We need the centre piece of a robot's wrist, the block that lets the hand tilt two ways. Datum is the wrist centre, and both tilt axes must pass through it at right angles.

The forearm's two ears stand 14.2 mm apart along y, and the hand's two ears 14.2 mm apart along x. All turn on 4 mm steel pins (m6) that must sit tight in your block. Along x goes one pin 20 mm long; along y go two pins, each reaching from 3 mm to 11 mm off centre. The forearm's fork is solid from 21 mm above the centre, the hand's from 14 mm below.

It swings 40 degrees one way and 30 the other, many times an hour. Two actuators can load it with 600 N together, and the forearm's twist drive passes up to 7 N m through it to the hand. Indoor use, 200 a year.

The ears set the width both ways, so a 14 mm cube fits with 0.1 mm on each side. Its corners swing on a 9.9 mm radius and stay 4 mm clear of the hand's fork, the nearer one.

Two 3.98 mm holes cross in the centre and hold the pins by a press fit. Both go right through. Once the long pin is out, the short ones can be driven across and out, so the wrist can be taken apart.

At 600 N each short pin carries 300 N. The ears push about 9 mm off centre, so the twist adds 7000 / 18 = 389 N at right angles to that. Together they make √(300² + 389²) = 491 N on 4 mm of the pin's length, a mean pressure of 491 / 16 = 31 MPa. The ear pushes about 4 mm beyond the middle of that length, which adds 6 × 491 × 4 / (4 × 4²) = 184 MPa at the hole's edge, 215 in all. Stainless 304 doesn't rust where paint would wear off, but annealed it yields at about 200, which is 15 too low. So the block is made from cold-drawn 304 that yields at 350 MPa or more, 1.6 times what the edge sees. Square bar is milled to length, drilled and reamed.

CAD program (CadQuery, mm):

```python
"""Wrist cross, from cold-drawn stainless 304 that yields at 350 MPa or more."""

import cadquery as cq

PRESS = 0.02

CROSS = 14
WRIST_PIN = 4
CROSS_HOLE = WRIST_PIN - PRESS

cross = (
    cq.Workplane("XY")
    .box(CROSS, CROSS, CROSS)
    .cut(cq.Workplane("YZ").circle(CROSS_HOLE / 2).extrude(CROSS, both=True))
    .cut(cq.Workplane("XZ").circle(CROSS_HOLE / 2).extrude(CROSS, both=True))
)

result = cross
```
